A robot's switchgear and computer must come out from below, because a turret covers the hull's middle. Design the plate that closes the opening and carries them. The datum is the opening's centre, x forward, y left.

- Opening: 168 (x) by 176 (y), in a 6 mm steel floor.
- Threads in the floor, M5: (±90, ±96), (±30, ±96), (±90, ±32). Sleeves in the seal hold the plate 2 mm below the floor.
- Units on top, 1.8 kg in all, on M4 screws: (−77, −54) and (−19, −54); (−3, −54) and (75, −54); (±75, 36).
- Two M12×1.5 drain plugs at (±75, −20).
- The plate may reach 8 mm below the floor, seal included. Stones and kerbs strike it, and water stands on it.
- 30 a year.

This plate is the lowest part of the hull, so it is steel: 4 mm S355, laser-cut flat. With the 2 mm seal it hangs 6 mm below the floor, inside the 8 allowed. Bare steel would rust under standing water, so the plate is painted, with its threads masked.

It measures 200 × 206 mm with 8 mm corners and overlaps the opening by 16 mm at the ends and 15 mm at the sides, which gives the seal its land. Twelve 5.5 mm holes match the floor's threads. They stand at most 64 mm apart, so the plate presses evenly.

The six M4 threads for the units are tapped straight into the plate. Four millimetres of steel hold nearly six turns, enough for 1.8 kg, and need no nuts that could drop off inside. They run right through, so their screws go in with thread locker, which holds them against knocks and keeps water out. The units can then be mounted and wired on the bench and go up with the hatch. Two M12×1.5 threads take the drain plugs.

The part in CadQuery (millimetres):

```python
"""Belly hatch. The opening's centre lies at x = -14, y = 0; z runs up from the ground, with the floor's underside at 114."""

import cadquery as cq

SIDES = (-1, 1)  # right, left
CLEARANCE = {3: 3.4, 4: 4.5, 5: 5.5, 6: 6.6, 8: 9, 10: 11, 12: 13.5}


def corners(a, b):
    return [(i * a, j * b) for i in SIDES for j in SIDES]


COVER_T = 4
FLOOR_Z = 114
GASKET_T = 2
FOOT_OUT = 7  # mounting feet of the electric units
HATCH_X = -14
HATCH = (200, 206, 8)
HATCH_TOP = FLOOR_Z - GASKET_T
HATCH_SCREW_D = 5
HATCH_SCREWS = [(HATCH_X + x, y) for x, y in [*corners(90, 96), *corners(30, 96), *corners(90, 32)]]
DRAINS, DRAIN_THREAD = [(HATCH_X + i * 75, -20) for i in SIDES], (12, 1.5)  # at the hull's lowest place
UNIT_SCREW_D = 4
# size, at
CONTACTOR = (44, 56, 70), (-62, -54, HATCH_TOP)
FUSE_BLOCK = (64, 56, 40), (22, -54, HATCH_TOP)
COMPUTER = (136, 100, 64), (HATCH_X, 36, HATCH_TOP)


def unit_screws(unit):
    size, at = unit
    return [(at[0] + i * (size[0] / 2 + FOOT_OUT), at[1]) for i in SIDES]


def make_belly_hatch():
    length, width, radius = HATCH
    hatch = (
        cq.Workplane("XY", origin=(HATCH_X, 0, HATCH_TOP - COVER_T))
        .rect(length, width)
        .extrude(COVER_T)
        .edges("|Z")
        .fillet(radius)
        .faces(">Z")
        .workplane(origin=(0, 0, HATCH_TOP))
        .pushPoints(HATCH_SCREWS)
        .hole(CLEARANCE[HATCH_SCREW_D])
        .pushPoints(DRAINS)
        .hole(DRAIN_THREAD[0])
    )
    for unit in (CONTACTOR, FUSE_BLOCK, COMPUTER):
        hatch = hatch.pushPoints(unit_screws(unit)).hole(UNIT_SCREW_D)
    return hatch


result = make_belly_hatch()
```
